- Keeps cut grass from passing up between a mower's frame and a motor cup that slides through it.
- Datum: cup axis and underside of the frame's deck.
- Deck: 96 mm hole for the cup; three 4.5 mm holes on a 116 mm circle, at 90, 210 and 330 degrees. Its flat underside ends 67 mm from the axis on two sides.
- A flat ring, 132 mm outside and 102 mm inside, with the same three holes, lies below this part.
- Cup: slightly conical. Where it passes the deck it measures 90.9 mm at the highest cut and 92.6 mm at the lowest. It moves 45 mm at 2 mm/s, a few times a week.
- Wet clippings, sap, sun, washing with a hose.
- 1,200 a year.

The gap round the cup changes by less than 2 mm over the stroke, so a flat lip can follow it; a bellows would have to fold 45 mm and would fill with clippings.

The part is a 2 mm EPDM disc, 132 mm across like the ring below it, with a 91 mm hole. At the lowest cut the cup stretches the hole by 1.6 mm and the lip bears well. Toward the highest cut the contact fades, and at the very top a gap of about 0.05 mm a side is left. A smaller hole would close it but drag more at the bottom.

The ring's 102 mm opening leaves 5.5 mm of lip free to bend. EPDM stands sun, water and sap. Hole, outline and three screw holes are all flat shapes, so one steel-rule die cuts the piece from sheet in a stroke.

The part in FreeCAD (millimetres):

```python
"""Wiper. The origin lies on the ground, on the cup's axis; the deck's underside is at z = 155."""

import math
import FreeCAD as App
import Part
from FreeCAD import Vector

DECK_Z = 155
WIPER_D = 132
WIPER_T = 2
WIPER_PCD = 116


def circle_of(pcd, count, start=0):
    return [(pcd / 2 * math.cos(a), pcd / 2 * math.sin(a)) for a in (math.radians(start + 360 * k / count) for k in range(count))]


WIPER_SCREWS = circle_of(WIPER_PCD, 3, 90)
WIPER_Z, WIPER_HOLES = DECK_Z - WIPER_T, [(0, 0, 91), *((x, y, 4.5) for x, y in WIPER_SCREWS)]

part = Part.makeCylinder(WIPER_D / 2, WIPER_T, Vector(0, 0, WIPER_Z))
for x, y, d in WIPER_HOLES:
    part = part.cut(Part.makeCylinder(d / 2, WIPER_T + 2, Vector(x, y, WIPER_Z - 1)))

result = part
Part.show(result)
```
